Eight polypropylene PCR tubes at 9.00 mm pitch need closing by one strip of domed caps, pressed on by thumb at 30 N a cap or less and peeled off one after another from either end at 15 N or less. Taking the tube rims as datum, each mouth is 5.8 mm across, narrows to 5.24 mm at 1.4 mm down and widens to 5.30 mm at 2.0 mm and 5.37 mm at 2.5 mm; the rim is flat out to 6.8 mm, an 8.0 mm collar lies 4.1 mm down, and liquid may stand 6.4 mm down. A heated lid at 105 °C bears on the caps up to 6.2 mm above the rims, against 1.8 bar inside; the next row is 9 mm away, 85 mm is free lengthways, it must survive 121 °C in an autoclave unfitted, and ten million a year are used once each.

The seal has to come from the cap's own spring, so each cap is a hollow plug. Its skirt is about 0.3 mm thick, with a rounded 5.4 mm lip 2.0 mm down. That gives 0.16 mm of squeeze through the throat and 0.10 mm at rest. I estimate 23 N to close, still to be tested.

Medical polypropylene shrinks like the tubes and stands 121 °C. It is injection moulded, each lip in an unbroken bush. The inner pin leaves first, so the skirt can close in and slip out.

A 6.4 mm flange lands on the rim as the stop. The dome meets the lid 3.1 mm above the rim. Between caps, two curved links 1.2 mm wide and 0.8 mm thick run round a window, so that the caps peel in turn. Tabs reach 5 mm past the end collars, each with a grip rib below. They take a set when lifted, which a single use allows.

The part in CadQuery (millimetres):

```python
"""Cap strip."""

from math import acos, atan2, cos, hypot, radians, sin, sqrt, tan
import cadquery as cq

COUNT, PITCH = 8, 9.0  # ANSI/SLAS 4 well pitch
SPAN = (COUNT - 1) * PITCH
DRAFT = 0.6
ROOT_R = 0.2  # inside corners where skirts and domes meet the web
CAP_D, CAP_SIDE, DOME_RISE, DOME_BLEND = 5.2, 1.2, 1.1, 0.4
CAP_WALL = 0.4
SKIRT_D, SKIRT_H = 5.2, 2.5
SKIRT_BORE = 4.6  # the thin skirt is the spring behind the lip
LIP_D, LIP_H = 5.4, 1.0
LIP_BLEND = 1.0  # leaves no edge in the mould to score the lip
WEB_T, WEB_W = 0.8, 5.6
WINDOW_SHIFT, WAIST = 0.45, 0.7  # the window between two caps
WINDOW_CURVE = 3.7  # radius of the window's sides
FLANGE_D = 6.4  # covers the tube's mouth and lands on the rim all round
LOOP_D, LOOP_W, LOOP_Y = 4.2, 1.2, 1.5  # curved links round the window
NOTCH_R, WINDOW_R = 1.0, 0.5  # at the roots of the links, outside and inside
WEB_DRAFT = 3  # on the steel that shuts off the windows
TAB_L, TAB_R = 9.0, 1.0
RIB_AT, RIB_W, RIB_H, RIB_R = 6.2, 0.8, 0.7, 0.3
RIB_L = 4.0
CAP_H = WEB_T + CAP_SIDE + DOME_RISE


def row(count=COUNT, shift=0.0):
    return [((i - (count - 1) / 2) * PITCH + shift, 0) for i in range(count)]


def place(part, points):
    """A copy of the part at each point."""
    return cq.Workplane("XY").pushPoints(points).eachpoint(lambda loc: part.val().moved(loc))


def slope(angle):
    return tan(radians(angle))


def dome_radius(r, rise):
    return (r**2 + rise**2) / (2 * rise)


def corner(point):
    return cq.selectors.NearestToPointSelector((point[0], point[1], 0))


def cap_body():
    """One cap, solid: sealing lip, skirt, side and dome."""
    r = SKIRT_D / 2 - (SKIRT_H - LIP_H) * slope(DRAFT)
    lip_root = (r, LIP_H - SKIRT_H)
    eaves = (CAP_D / 2 - CAP_SIDE * slope(DRAFT), WEB_T + CAP_SIDE)
    outline = (
        cq.Workplane("XY")
        .moveTo(0, -SKIRT_H)
        .lineTo(r, -SKIRT_H)
        .threePointArc((LIP_D / 2, LIP_H / 2 - SKIRT_H), lip_root)
        .lineTo(SKIRT_D / 2, 0)
        .lineTo(CAP_D / 2, WEB_T)
        .lineTo(*eaves)
        .radiusArc((0, CAP_H), -dome_radius(eaves[0], DOME_RISE))
        .close()
    )
    section = (
        cq.Sketch()
        .face(outline.val())
        .vertices(corner(lip_root))
        .fillet(LIP_BLEND)
        .reset()
        .vertices(corner(eaves))
        .fillet(DOME_BLEND)
        .reset()
    )
    return cq.Workplane("XZ").placeSketch(section).revolve(360, (0, 0, 0), (0, 1, 0))


def cap_hollow():
    """The room in one cap, from the skirt's open end up into the dome."""
    r, top = CAP_D / 2 - CAP_WALL, CAP_H - CAP_WALL
    side = WEB_T + CAP_SIDE - CAP_WALL / 2
    eaves = (r - (side - WEB_T) * slope(DRAFT), side)
    outline = (
        cq.Workplane("XY")
        .moveTo(0, -SKIRT_H)
        .lineTo(SKIRT_BORE / 2, -SKIRT_H)
        .lineTo(SKIRT_BORE / 2 - SKIRT_H * slope(DRAFT), 0)
        .lineTo(r, WEB_T)
        .lineTo(*eaves)
        .radiusArc((0, top), -dome_radius(eaves[0], top - side))
        .close()
    )
    section = (
        cq.Sketch()
        .face(outline.val())
        .vertices(corner(eaves))
        .fillet(DOME_BLEND / 2)
        .reset()
    )
    return cq.Workplane("XZ").placeSketch(section).revolve(360, (0, 0, 0), (0, 1, 0))


def window_outline(inset):
    """Window between two caps, its edge set back into the web by the inset."""
    x, end_r = WINDOW_CURVE + WAIST / 2, LOOP_D / 2 - LOOP_W
    # centre of the corner's arc, seen from the centres of the side and of the end
    from_side, from_end = WINDOW_CURVE + WINDOW_R, end_r - WINDOW_R
    base = hypot(x, LOOP_Y)
    angle = atan2(LOOP_Y, x) + acos((from_side**2 + base**2 - from_end**2) / (2 * from_side * base))
    corner_x, corner_y = x - from_side * cos(angle), from_side * sin(angle)

    side_r, corner_r, end_r = WINDOW_CURVE - inset, WINDOW_R + inset, end_r + inset
    side_x, side_y = x - side_r * cos(angle), side_r * sin(angle)
    end_x = corner_x * end_r / from_end
    end_y = LOOP_Y + (corner_y - LOOP_Y) * end_r / from_end
    return (
        cq.Workplane("XY")
        .moveTo(-side_x, -side_y)
        .radiusArc((-side_x, side_y), -side_r)
        .radiusArc((-end_x, end_y), corner_r)
        .radiusArc((end_x, end_y), end_r)
        .radiusArc((side_x, side_y), corner_r)
        .radiusArc((side_x, -side_y), -side_r)
        .radiusArc((end_x, -end_y), corner_r)
        .radiusArc((-end_x, -end_y), end_r)
        .radiusArc((-side_x, -side_y), corner_r)
        .close()
    )


def web_outline(inset):
    """Band with a pull tab at each end, a flange at each cap, and a loop for the links round each window."""
    end, edge = SPAN / 2 + TAB_L, WEB_W / 2 - inset
    tab_x, tab_y = end - TAB_R, WEB_W / 2 - TAB_R  # centres of the tabs' corners
    notch_y = WEB_W / 2 + NOTCH_R
    flanges = [(x, 0, FLANGE_D / 2) for x, _ in row()]
    loops = [(x, LOOP_Y, LOOP_D / 2) for x, _ in row(COUNT - 1, WINDOW_SHIFT)]
    bumps = sorted(flanges + loops)

    outline = cq.Workplane("XY").moveTo(inset - end, -tab_y)
    for side in (1, -1):
        outline = (
            outline.lineTo(side * (inset - end), side * tab_y)
            .radiusArc((-side * tab_x, side * edge), TAB_R - inset)
        )
        for x, y, r in bumps[::side]:
            notch_x = sqrt((r + NOTCH_R) ** 2 - (notch_y - y) ** 2)
            share = (r - inset) / (r + NOTCH_R)
            root_x, root_y = notch_x * share, y + (notch_y - y) * share
            outline = (
                outline.lineTo(x - side * notch_x, side * edge)
                .radiusArc((x - side * root_x, side * root_y), -(NOTCH_R + inset))
                .radiusArc((x + side * root_x, side * root_y), r - inset)
                .radiusArc((x + side * notch_x, side * edge), -(NOTCH_R + inset))
            )
        outline = (
            outline.lineTo(side * tab_x, side * edge)
            .radiusArc((side * (end - inset), side * tab_y), TAB_R - inset)
        )
    return outline.close()


def drafted(outline):
    """Solid as thick as the web, with the web's draft on its sides."""
    bottom = outline(0)
    top = outline(WEB_T * slope(WEB_DRAFT)).translate((0, 0, WEB_T))
    return cq.Workplane(obj=cq.Solid.makeLoft([bottom.val(), top.val()], True))


body, hollow = cap_body(), cap_hollow()
web = drafted(web_outline).cut(place(drafted(window_outline), row(COUNT - 1, WINDOW_SHIFT)))

# grip ribs under the tabs
rib_x = SPAN / 2 + RIB_AT
ribs = (
    cq.Workplane("XY")
    .pushPoints([(-rib_x, 0), (rib_x, 0)])
    .rect(RIB_W, RIB_L)
    .extrude(RIB_H, taper=WEB_DRAFT)
    .faces(">Z")
    .edges("|Y")
    .fillet(RIB_R)
    .rotate((0, 0, 0), (1, 0, 0), 180)
)

strip = web.union(ribs).union(place(body, row())).cut(place(hollow, row()))
result = (
    strip.edges("%CIRCLE")
    .filter(lambda edge: round(2 * edge.radius(), 3) in (SKIRT_D, CAP_D))
    .fillet(ROOT_R)
)
```
